The frame is the fixed end of a floor robot's suction mouth, and the stop for its tank. Datum: floor under the robot's centre; x right, y forward, z up.

It drops from above into two grooves in the chassis bulkhead. At their floor, z 14, they are 1.55 mm wide, from y −42.65 to −41.1, with their ends at x ±43.15; each wall leans outward by 0.6° as it rises. Their rear lips reach in to x ±41 and up to z 36, and their front walls in to x ±41 and up to z 44.8. The top shell comes down later, with its ceiling at z 68.

A rubber bellows is glued to the front face and a foam gasket to the rear, both round an opening of 60 × 12 mm centred on z 34. The tank's face is at y −48.7 when home. It may go 1 mm further, pushed by hand with 20 N, and can be met at z 50 to 64 within x ±41. Below that its flap, on which the gasket seals, stands forward to y −45.5, up to z 49.4. 60,000 a year.

A flat ABS plate, 1.4 mm thick and 86 mm wide, slides into the grooves with 0.15 mm of play at its foot and 0.6 mm at the top of the lips, and needs no screws. A post in the middle rises to z 67.8, so the shell's ceiling keeps the plate down.

The tank's stop is a rib across the plate at z 50.9 to 52.4. It reaches back to y −48.5, only 0.2 mm from the tank's face at home, because the plate gives. A push tips the plate over its support on the grooves' front walls, at z 41.6, until its foot has gone back by its 0.15 mm of play. That leans it by 0.9° and moves the rib 0.45 mm forward. The plate also bends, and without uprights would do so by some 1.3 mm, as reckoned below: with a rib that ended 1 mm from the tank's face, the tank would go about 2.7 mm past home before it was stopped. So the plate's rear face has two uprights, 1.5 mm deep, at x ±33 to ±37.5 and from the foot to the rib, which cut the bend to 0.3 mm; they end at y −44, clear of the flap, which comes to y −44.5 at most. The tank then stops 0.2 + 0.45 + 0.3 = 0.95 mm past home. The rib also stiffens the plate above the opening.

The weak place is beside the opening, where two legs of 13 mm remain. A 20 N push acts about 10 mm above their support: 200 N·mm over 2 × 13 × 1.4² / 6 = 8.5 mm³ would give some 23 MPa in flat legs. With the uprights they have 16 mm³, which leaves some 12 MPa. ABS bears that, as the push is brief.

But flat legs would be limber. They would have 26 × 1.4³ / 12 = 5.9 mm⁴ and 2,200 MPa, and carry 145 N·mm on average over the opening's 12 mm, which would turn them by 145 × 12 / (2,200 × 5.9) = 0.13 rad. Three quarters of that would tilt the plate's top about its support, and move the rib, 10 mm higher, by 1 mm; the rest of the plate would add 0.3 mm. With the uprights the legs have 29 mm⁴, and the whole gives 0.3 mm.

The plate is moulded flat, with the opening, rib, uprights and post drawn in one direction and no slides.

CAD program (CadQuery, mm):

```python
"""Bellows frame. Slides down two grooves in the bulkhead; the top shell holds its post down."""

import cadquery as cq

DRAFT = 0.6
WALL = 2.5
DECK = 70.5
CEILING = DECK - WALL
TANK_FRONT = -48.7
OVERTRAVEL = 1
FRAME_GIVE = 0.8  # a push of 20 N leans and bends the plate by nearly this much
FLAP_TOP = 49.4
MOUTH_X = 30
MOUTH_Z = (28, 40)
FRAME_X, FRAME_Y, FRAME_LOW, GUIDE_TOP = 43, (-42.5, -41.1), 14, 36  # the frame at the end of the bellows

FRAME_RIB_Z = FLAP_TOP + 1.5

rear, front = FRAME_Y
neck, top = MOUTH_X + 7.6, FRAME_RIB_Z + 1.5
side = [
    (FRAME_X, FRAME_LOW),
    (FRAME_X, GUIDE_TOP + 4),
    (neck, GUIDE_TOP + 9),
    (neck, top),
    (7, top),
    (5, CEILING - 0.2),
]

frame = (
    cq.Workplane("XZ", origin=(0, front, 0))
    .polyline(side + [(-x, z) for x, z in side[::-1]])
    .close()
    .extrude(front - rear)
)
frame = frame.edges("|Y and <Z").fillet(1)
frame = frame.edges("|Y and >Z").fillet(1)
frame = (
    frame.edges("|Y")
    .edges(cq.selectors.BoxSelector((-8, rear - 1, top - 0.5), (8, front + 1, top + 0.5)))
    .fillet(2)
)

# the tank's stop
stop = (
    cq.Workplane("XZ", origin=(0, rear, 0))
    .center(0, (FRAME_RIB_Z + top) / 2)
    .rect(2 * neck, top - FRAME_RIB_Z)
    .extrude(rear - (TANK_FRONT + OVERTRAVEL - FRAME_GIVE), taper=DRAFT)
)

# uprights stiffen the legs beside the opening, and run into the rib
upright_top = FRAME_RIB_Z + 0.5
upright_z = (FRAME_LOW + upright_top) / 2
uprights = (
    cq.Workplane("XZ", origin=(0, rear, 0))
    .pushPoints([(-35.25, upright_z), (35.25, upright_z)])
    .rect(4.5, upright_top - FRAME_LOW)
    .extrude(1.5, taper=DRAFT)
)

mouth = (
    cq.Workplane("XZ", origin=(0, front, 0))
    .center(0, sum(MOUTH_Z) / 2)
    .rect(2 * MOUTH_X, MOUTH_Z[1] - MOUTH_Z[0])
    .extrude(front - rear)
    .edges("|Y")
    .fillet(2.5)
)

result = frame.union(stop).union(uprights).cut(mouth)
```
